A servo's output shaft and last wheel must carry 1.96 N m to a 25-tooth horn (5.9 mm over tips, 5.3 at roots, M3 screw), with 78 N sideways. Heights run from its underside. A steel pinion (module 0.4, 14 teeth, 25 degrees, shift +0.25, thinned 0.05 mm) drives it at 2.86:1 from 10.9 mm away, between 0.8 and 5.9 mm; a 15 mm wheel on that pinion's axis fills 5.9 to 8.1. A 6 x 12 x 3 mm bearing stands on a fixed spigot from -0.5 to 2.5, and a 6 x 10 x 2.5 bearing, fitted by hand, from 8.5 to 11, with a 1 mm O-ring above. The horn's spline runs from 12 to 16.3. A sensor tab, 1.22 mm thick, 3 mm wide and 0.3 mm off centre, rises from 2.5 to 4.7 and needs a play-free drive. A 2 x 4 mm stop pin stands at radius 6, its top at 7.3. Yearly need: 100,000.

Wheel and shaft are one piece, so no joint has to carry 1.96 N m. At the spline's roots, over the M3 thread, the shear is 1,960 × 2.65 / 69.5 = 75 MPa, which brass takes. It also turns, hobs and broaches easily.

The 40 teeth carry 245 N on 4.4 mm of face, and gain the 0.04 mm of thickness that the pinion gives up, less 0.03 mm for free running. The lower bearing presses 2.5 mm into the wheel from below, so it shares height with the teeth. A short 13.6 mm skirt surrounds its lower part.

The neck is 6.5 mm: a shoulder for the upper bearing, yet 0.15 mm clear of the 15 mm wheel. The journal is 5.993 mm, so that bearing slips on by hand.

The sensor slot is 1.20 mm wide and pinches the springy 1.22 mm tab. It shares the tab's 0.3 mm offset, so it goes on one way only. The stop pin's hole is 1.9 mm deep, which leaves 0.8 mm of brass above the bearing.

CAD program (build123d, mm):

```python
"""Output gear."""

import math
from collections import namedtuple
from build123d import *

BACKLASH = 0.01  # taken off every tooth; the wheels give more, so that they run free on moulded centres
Gear = namedtuple("Gear", "module teeth shift pressure extra backlash", defaults=(20, 0, BACKLASH))
OUTPUT_WHEEL = Gear(0.4, 40, 0, 25, 0.04, backlash=0.03)
EDGE = 0.1  # break on small turned edges
OUTPUT_T = 4.4
SKIRT_D, SKIRT_H = 13.6, 0.8  # sets the lower bearing partly below the mesh
NECK_D, NECK_TOP = 6.5, 8.5
SPLINE_TEETH, SPLINE_D, SPLINE_ROOT_D, SPLINE_LAND = 25, 5.9, 5.3, 0.06  # 25T servo spline: vee teeth, with a land at tip and root
SPLINE_FROM, OUTPUT_H, SPLINE_CHAMFER = 12, 16.3, 0.25
HORN_THREAD, HORN_THREAD_L, HORN_CORE, HORN_CORE_L, HORN_SINK = 3, 5.5, 2.5, 7, 3.6  # M3 for the horn's screw
LOWER_SEAT_DEPTH = 2.5  # the lower bearing stands out of the skirt, and leaves a floor under the stop pin
RELIEF_D, RELIEF_H = 8.6, 0.3  # clears the lower bearing's inner ring
SLOT_L, SLOT_W, SLOT_DEPTH, SLOT_OFFSET = 4.4, 1.2, 2.2, 0.3  # for the potentiometer's tab; off centre, so that it enters one way only
STOP_PIN_D = 2
STOP_PIN_R = 6
STOP_PIN_DEPTH = 1.9
STOP_PIN_PRESS = 0.02
Bearing = namedtuple("Bearing", "bore d width ball balls")
UPPER_BEARING = Bearing(6, 10, 2.5, 1.2, 10)  # MR106, static rating 220 N
LOWER_BEARING = Bearing(6, 12, 3, 1.6, 10)  # MR126, static rating 295 N
JOURNAL_D = UPPER_BEARING.bore - 0.007  # 6 g5: the upper bearing slips on by hand
LOWER_SEAT_D = LOWER_BEARING.d - 0.01  # 12 N7
WHEEL_TOP = SKIRT_H + OUTPUT_T
SLOT_FROM = LOWER_SEAT_DEPTH + RELIEF_H


def level(z):
    return Plane.XY.offset(z)


def tip_d(gear):
    return gear.module * (gear.teeth + 2 + 2 * gear.shift)


def root_d(gear):
    return tip_d(gear) - 4.5 * gear.module


def polar(radius, angle):
    return radius * math.cos(angle), radius * math.sin(angle)


def half_tooth(gear, radius):
    """Half the angle that an involute tooth takes up at this radius."""
    pressure, pitch_r = math.radians(gear.pressure), gear.module * gear.teeth / 2
    roll = math.acos(min(pitch_r * math.cos(pressure) / radius, 1))
    thickness = gear.module * (math.pi / 2 + 2 * gear.shift * math.tan(pressure)) + gear.extra - gear.backlash
    return thickness / (2 * pitch_r) + math.tan(pressure) - pressure - math.tan(roll) + roll


def gap_flanks(gear):
    """Points from root to tip on both flanks of the gap that follows the tooth on +x."""
    root, tip, middle = root_d(gear) / 2, tip_d(gear) / 2, math.pi / gear.teeth
    radii = [root + (tip - root) * share for share in (0, 0.3, 0.55, 0.8, 1.03)]
    return [[polar(r, middle + side * (middle - half_tooth(gear, r))) for r in radii] for side in (-1, 1)]


def tooth_gaps(gear, z):
    """All the gaps of a gear at height z; a tooth points along +x."""
    flanks, tip, middle = gap_flanks(gear), tip_d(gear) / 2, math.pi / gear.teeth
    with BuildSketch() as gap:
        with BuildLine():
            for flank in flanks:
                Spline(flank)
            Line(flanks[0][0], flanks[1][0])
            Polyline(flanks[0][-1], polar(tip + gear.module, middle), flanks[1][-1])
        make_face()
    with BuildSketch(level(z)) as gaps:
        with PolarLocations(0, gear.teeth):
            add(gap.sketch)
    return gaps.sketch


def spline_groove():
    """Corners of the spline's vee groove that follows the tooth on +x; the flanks run out just past the tips."""
    root, tip, pitch = SPLINE_ROOT_D / 2, SPLINE_D / 2, math.tau / SPLINE_TEETH
    floor, crest = SPLINE_LAND / SPLINE_ROOT_D, SPLINE_LAND / SPLINE_D
    corners = [(tip + EDGE, crest / 2), (tip, crest), (root, pitch / 2 - floor)]
    return [polar(r, angle) for r, angle in corners] + [polar(r, pitch - angle) for r, angle in reversed(corners)]


def section(*corners):
    """Half the section of a turned piece, from its (radius, height) corners."""
    with BuildSketch(Plane.XZ) as half:
        Polygon(*corners, align=None)
    return half.sketch


tip, journal, spline, recess = tip_d(OUTPUT_WHEEL) / 2, JOURNAL_D / 2, SPLINE_D / 2, LOWER_SEAT_D / 2
skirt, lead = SKIRT_D / 2, 2 * EDGE
with BuildPart() as gear:
    revolve(section((0, SLOT_FROM), (RELIEF_D / 2, SLOT_FROM), (RELIEF_D / 2, LOWER_SEAT_DEPTH), (recess, LOWER_SEAT_DEPTH),
                    (recess, lead), (recess + lead, 0), (skirt, 0), (skirt, SKIRT_H), (tip - lead, SKIRT_H), (tip, SKIRT_H + lead),
                    (tip, WHEEL_TOP - lead), (tip - lead, WHEEL_TOP), (NECK_D / 2, WHEEL_TOP), (NECK_D / 2, NECK_TOP),
                    (journal, NECK_TOP), (journal, SPLINE_FROM - EDGE), (spline, SPLINE_FROM),
                    (spline, OUTPUT_H - SPLINE_CHAMFER), (spline - SPLINE_CHAMFER, OUTPUT_H), (0, OUTPUT_H)), Axis.Z)
    with Locations((0, 0, OUTPUT_H)):
        CounterSinkHole(HORN_THREAD / 2, HORN_SINK / 2, HORN_THREAD_L, 90)
        Hole(HORN_CORE / 2, HORN_CORE_L)
    with BuildSketch(level(SLOT_FROM)):
        with Locations((0, SLOT_OFFSET)):
            SlotOverall(SLOT_L, SLOT_W)
    extrude(amount=SLOT_DEPTH, mode=Mode.SUBTRACT)
    with Locations((STOP_PIN_R, 0, WHEEL_TOP)):
        Hole((STOP_PIN_D - STOP_PIN_PRESS) / 2, STOP_PIN_DEPTH)
    extrude(tooth_gaps(OUTPUT_WHEEL, SKIRT_H), OUTPUT_T, mode=Mode.SUBTRACT)
    with BuildSketch(level(SPLINE_FROM)):
        with PolarLocations(0, SPLINE_TEETH):
            Polygon(*spline_groove(), align=None)
    extrude(amount=OUTPUT_H - SPLINE_FROM, mode=Mode.SUBTRACT)

result = gear.part
```
